A drone's electronics breathe through a V-shaped slot in each side of its canopy, and this part keeps spray mist and dust out of one slot from the inside. The wall there is flat; measured on it from the V's point, the slot's centre line runs 79 mm one way and 102.5 mm the other, with 114.5° between them, and the slot is 7.8 mm wide with round ends. The slot on the other side is its mirror image, the part carries no load but shaking, and 2,000 are needed a year for both sides together.

Air has to pass and droplets have to stop, so the part is a strip of foam, 3 mm thick, stuck over the slot. It is die cut from sheet, as it is flat and has one closed outline.

The strip follows the slot's centre line and is 17 mm wide. That leaves (17 − 7.8) / 2 = 4.6 mm of foam on each side of the slot to stick to the wall. The ends are round, like the slot's, so the lap is about the same there and no sharp corner is left to peel.

The two legs differ in length, so the slots are handed. A flat strip of even thickness fits the other side when turned over, and one die cuts both. The adhesive goes on the face that meets the wall, so half the strips have it on the other side. It covers only the 4.6 mm lap round the slot, as a film of it across the slot would stop the air.

CAD program (build123d, mm):

```python
"""Vent filter. The origin is the end of the V's shorter leg, X points to the end of the longer one, and on the port side the face at z = 0 meets the wall."""

import math
from itertools import combinations
from build123d import *

SIDES = (1, -1)
SHELL = 2.1
RIM_Z = 418
SHIELD = [(-128, 114, 567), (0, 178, 447), (142, 116, 549)]
CABIN = [*SHIELD, (-106, 68, 618), (-52, 50, 651), (92, 50, 641), (186, 48, 616), (282, 50, 572), (299, 58, 515),
         (303, 63, RIM_Z), (184, 126, RIM_Z), (22, 180, RIM_Z), (-22, 180, RIM_Z), (-140, 126, RIM_Z)]
V_VENT = [(-64, 525), (0, 484), (89, 527)]
VENT_W = 7
FILTER_T = 3
FILTER_LAP = 5


def band(points, width, plane=Plane.XY):
    """A round-ended strip along a line of points."""
    with BuildSketch(plane) as sketch:
        for a, b in zip(points, points[1:]):
            run = Vector(b) - Vector(a)
            with Locations((Vector(a) + Vector(b)) / 2):
                SlotCenterToCenter(run.length, width, rotation=math.degrees(math.atan2(run.Y, run.X)))
    return sketch.sketch


def facets(corners):
    """The planes (outward normal, distance) of the convex body through the corners."""
    planes = {}
    for a, b, c in combinations(corners, 3):
        normal = (Vector(b) - Vector(a)).cross(Vector(c) - Vector(a))
        if normal.length > 1:
            x, y, z = normal.normalized()
            heights = [x * (p[0] - a[0]) + y * (p[1] - a[1]) + z * (p[2] - a[2]) for p in corners]
            for sign in SIDES:
                if max(sign * h for h in heights) < 1e-6:
                    outward = Vector(x, y, z) * sign
                    planes[tuple(round(v, 5) + 0 for v in outward)] = (outward, outward.dot(Vector(a)))
    return list(planes.values())


def mirrored(corners):
    return [(x, side * y, z) for x, y, z in corners for side in SIDES]


def behind(vent, corners):
    """The inside of the port facet that a vent pierces, and the vent's line on it."""
    reach = lambda plane, x, z: (plane[1] - SHELL - plane[0].X * x - plane[0].Z * z) / plane[0].Y
    normal, distance = min((p for p in facets(mirrored(corners)) if p[0].Y > 0.1), key=lambda p: reach(p, *vent[1]))
    points = [Vector(x, reach((normal, distance), x, z), z) for x, z in vent]
    plane = Plane(points[0], points[-1] - points[0], -normal)
    return plane, [tuple(plane.to_local_coords(p))[:2] for p in points]


vent = V_VENT
corners = CABIN

with BuildPart() as foam:
    extrude(band(behind(vent, corners)[1], VENT_W + 2 * FILTER_LAP), FILTER_T)

result = foam.part
```
